In a driverless forklift, a level plate closes the battery bay from above and carries the electrics. x is measured back from the load axle, y from the middle.

Requirements:
- Fills the space between a front wall at x = 250, the rear edge at x = 1,000 (it lies on the top of a 20 mm rear wall) and side walls at y = ±500, all welded to it.
- Carries an electrical plate of about 30 kg on four M8 screws at x = 545 and 745, y = ±312.
- Below, a battery socket hangs on two M8 screws at x = 715 and 775, y = -400, and takes the pull when the plug is drawn.
- A fitter changes the socket from below and the electrical plate from above, without reaching the other side.
- Six posts for the lid are welded on top.
- Cables pass in 50 mm grommets at (700, 65), (283, 0) and (283, -200).
- 150 needed a year.

The plate must tie four walls together and hold screws from both sides without nuts. I make it a flat S355 rectangle, 750 x 1,000 mm, laser-cut and welded in along its edges.

The threads settle the thickness. At 10 mm an M8 screw has 1.25 diameters of thread, enough to tap straight into the plate. Thinner sheet would need weld nuts. The 30 kg of electrics is little for a plate held on all four sides.

The three 50 mm holes are cut by the laser. The six M8 threads are drilled and tapped in a jig. There are no bends or tabs: the walls around it already set its place in x and y, and its rear edge lies on the rear wall. Nothing carries its front edge, so two props on the bay's floor, as tall as the rear wall, hold it level until it is tacked.

The model, in build123d:

```python
"""Bay roof."""

from build123d import *

SIDES = (-1, 1)
PLATE = 20
FRAME_Y = 500
BULKHEAD_X = 230
BAY_WALL_X = 980
ROOF_T = 10
DUCT_D = 50
COLLECTOR = (330, -200)
PLUG_X = 690
PLUG_Y = -400
SOCKET_HOLES = (25, 85)
DECK_SCREWS = [(x, s * 312) for x in (545, 745) for s in SIDES]
BATTERY_HOLE, FRONT_HOLE, CHARGE_HOLE = (700, 65), (283, 0), (283, COLLECTOR[1])
ROOF_HOLES = [BATTERY_HOLE, FRONT_HOLE, CHARGE_HOLE]


def outline(*corners):
    """A flat shape through corners (x, y) or (x, y, radius)."""
    with BuildSketch() as shape:
        Polygon(*[c[:2] for c in corners], align=None)
        for x, y, radius in (c for c in corners if len(c) > 2):
            fillet(shape.vertices().sort_by_distance((x, y, 0))[0], radius)
    return shape.sketch


def rectangle(x0, x1, y0, y1, radius=0):
    return outline(*[(x, y, radius) if radius else (x, y) for x, y in ((x0, y0), (x1, y0), (x1, y1), (x0, y1))])


with BuildPart() as plate:
    extrude(rectangle(BULKHEAD_X + PLATE, BAY_WALL_X + PLATE, -FRAME_Y, FRAME_Y), ROOF_T)
    with Locations(*ROOF_HOLES):
        Hole(DUCT_D / 2)
    with Locations(*DECK_SCREWS, *[(PLUG_X + x, PLUG_Y) for x in SOCKET_HOLES]):
        Hole(8 / 2)

result = plate.part
```
